On top of a steel upright beside a robot's wrist we need a collar for the gripper's hoses, a bundle up to 60 mm thick that runs vertically through it. Guide the bundle over at least 50 mm of height.

Take the collar's vertical axis and its underside as datum. The upright ends at the underside. It is a channel of 5 mm steel, 66 mm wide and 34 mm deep, with its flat back 49 mm from the axis and its open side towards it. Its two back corners are rounded to 15 mm. Almost opposite, a flat steel arm 60 mm wide and 6 mm thick also lies against the underside, starting 38 mm from the axis. The hoses pull on that arm with 100 N, 306 mm out. Both joints are permanent. Damp hall, 100 a year.

Everything about the collar is round, and at this volume turning it from mild steel bar needs no tooling. S235 also welds well to the upright and the arm, and the zinc follows after welding.

The bore is 68 mm, so a 60 mm bundle has 4 mm all round inside it, and the collar is 59 mm tall. Just below, the channel's edges leave the bundle a little under 2 mm.

The bottom flange is 120 mm across and 5 mm thick. The channel's rounded corners reach 53.5 mm from the axis, so at least 6 mm of flange stands outside them for a fillet weld. The arm gets up to 22 mm of overlap. The pull on it makes 100 × 0.306 = 31 N m, which the flange passes into the thick part just above.

Above the flange the outside steps to 100 mm up to a height of 19 mm, then to 80 mm. That leaves 16 mm of wall near the welds and 6 mm above, where only the hoses lean on it.

Sharp edges on the bore would chafe the hoses, so the upper one is rounded to 3 mm and the lower one to 2 mm, which still leaves 54 mm of straight bore to guide the bundle. The channel's edges stand about 2 mm inside the bore, where the hoses can touch them too, so they must be rounded before welding. The upright's designer is asked for 2 mm, with their top corners included, as these would otherwise be sharp ledges under the bore. The bundle then has 2.5 mm there.

The part in CadQuery (millimetres):

```python
"""Post head."""

import cadquery as cq

LEAD = 0.8
POST_HEAD = (0, [(120, 5), (100, 19), (80, 59)])
HEAD_BORE = 68
LOWER_ROUND, UPPER_ROUND = 2, 3  # the bore's edges, on which the hoses rub

start, ((flange_d, flange_end), (shoulder_d, shoulder_end), (neck_d, neck_end)) = POST_HEAD

# a stepped shaft, with a lead-in on every outside corner
head = (
    cq.Workplane("XY", origin=(0, 0, start))
    .circle(flange_d / 2)
    .extrude(flange_end - start)
    .edges("%CIRCLE")
    .chamfer(LEAD)
    .faces(">Z")
    .workplane()
    .circle(shoulder_d / 2)
    .extrude(shoulder_end - flange_end)
    .faces(">Z")
    .edges()
    .chamfer(LEAD)
    .faces(">Z")
    .workplane()
    .circle(neck_d / 2)
    .extrude(neck_end - shoulder_end)
    .faces(">Z")
    .edges()
    .chamfer(LEAD)
)

head = head.faces(">Z").workplane().hole(HEAD_BORE)
head = head.faces(">Z").edges(cq.selectors.RadiusNthSelector(0)).fillet(UPPER_ROUND)
head = head.faces("<Z").edges(cq.selectors.RadiusNthSelector(0)).fillet(LOWER_ROUND)

result = head
```
